The water nozzle of a toy robot sits on a cross axle, 4.7 mm over the tips with 1.8 mm arms, and this block holds the axle in the robot's fist. The block stands on two studs, 4.8 mm wide, 1.7 mm high and 8 mm apart; the axle runs level, across their line and midway between them, 5.8 mm above their base, passes through the block's full depth and sticks out 24 mm in front. A plate with the usual stud-gripping underside goes on top at 9.6 mm, neighbours leave 16 x 8 mm in plan, a child pushes the axle in with at most 20 N, and the nozzle must neither turn nor droop; 50,000 are needed a year.

The nozzle must not turn, so the hole is a cross. It is 4.72 mm over the tips, 0.02 mm over the axle, all but a land 1 mm long at mid-depth. The land is 4.68 mm over the tips, 0.02 mm under the axle, and grips it.

A hole that gripped along the whole depth of about 7.7 mm would be too tight for a child. The ABS and the acetal axle together give about 0.005 mm for each MPa, so the 0.02 mm would put about 4 MPa on the four tips; over 4 x 1.8 x 7.7 = 55 mm² and with friction of 0.2, the axle would take about 44 N to push in, over twice the 20 N allowed. The plastic on both sides of so short a land helps to back it, which about doubles the pressure, to 9 MPa; over 4 x 1.8 x 1 = 7.2 mm² and with the same friction, that brings the push down to about 13 N, and the 0.02 mm of play beside the land lets the axle's front end sag by less than 0.1 mm.

A thin-walled block would hold the axle only at its two faces, with no plastic at mid-depth for the land. So a 6.8 mm boss crosses the hollow round the hole, with about 1 mm of wall, and is filled up toward the roof. Its underside is 2.4 mm above the foot, which clears the 1.7 mm studs below.

The rest serves the studs: 15.8 x 7.8 x 9.6 mm outside, 1.5 mm walls and a 3.24 mm post that pinch the lower studs, and two studs on top for the plate.

The block is moulded in ABS and parted at its foot. Two slides meet in the cross hole, so the hole needs no draft.

The model, in CadQuery:

```python
"""Axle brick."""

import math
import cadquery as cq

PITCH = 8
BRICK = 9.6
PLAY = 0.1  # off each side of a piece
GRIP, CLUTCH = 0.02, 0.04  # interference of a cross axle, and of a stud
DRAFT = 0.6
SLOPE = math.tan(math.radians(DRAFT))
STUD_D = 4.8
STUD_H = 1.7
WALL, ROOF = 1.5, 1.1
POST_D, STUD_WALL = PITCH - STUD_D + CLUTCH, WALL + CLUTCH / 2
BEAM_W = 7.4
BEAM_T = 7.8
AXLE_D, AXLE_ARM = 4.7, 1.8
LAND = 1  # length of the hole's grip on the axle, at mid-depth: a child can push the axle through it
HOLE_UP = 5.8  # a brick's cross hole, above its foot


def drafted(x, y, height):
    """A block with draft: it has its full size at its foot."""
    return cq.Workplane("XY").rect(x, y).extrude(height, taper=DRAFT)


def cross_hole(y, depth, grip=GRIP):
    """A straight hole that grips a cross axle, as slides core it, or clears it if the grip is negative; it runs from y along +Y."""
    d, arm = AXLE_D - grip, AXLE_ARM + 0.04
    plane = cq.Workplane("XZ", origin=(0, y, HOLE_UP))
    return (
        plane.rect(d + 1, arm).extrude(-depth)
        .union(plane.rect(arm, d + 1).extrude(-depth))
        .intersect(plane.circle(d / 2).extrude(-depth))
    )


def size(count, wall=0):
    return count * PITCH - 2 * (PLAY + wall)


# The hollow of the brick, with the pin that pinches the studs against its walls
depth = BRICK - ROOF
part = (
    drafted(size(2), size(1), BRICK)
    .cut(drafted(size(2, STUD_WALL), size(1, STUD_WALL), depth))
    .union(cq.Workplane(obj=cq.Solid.makeCone(POST_D / 2, POST_D / 2 + SLOPE * depth, depth)))
)

# The boss around the cross hole
boss_top = BRICK - 0.5
part = part.union(
    cq.Workplane("XY", origin=(0, 0, HOLE_UP))
    .box(BEAM_W - 0.6, size(1, 1), boss_top - HOLE_UP, centered=(True, True, False))
).union(
    cq.Workplane("XZ", origin=(0, -size(1, 1) / 2, HOLE_UP))
    .circle((BEAM_W - 0.6) / 2)
    .extrude(-(BEAM_T - 2))
)

part = part.cut(cross_hole(-PITCH / 2, PITCH))
for y in (-PITCH / 2, LAND / 2):
    part = part.cut(cross_hole(y, (PITCH - LAND) / 2, -GRIP))  # clears the axle on both sides of the land

studs = (
    cq.Workplane("XY", origin=(0, 0, BRICK))
    .rarray(PITCH, PITCH, 2, 1)
    .circle(STUD_D / 2)
    .extrude(STUD_H)
)

result = part.union(studs)
```
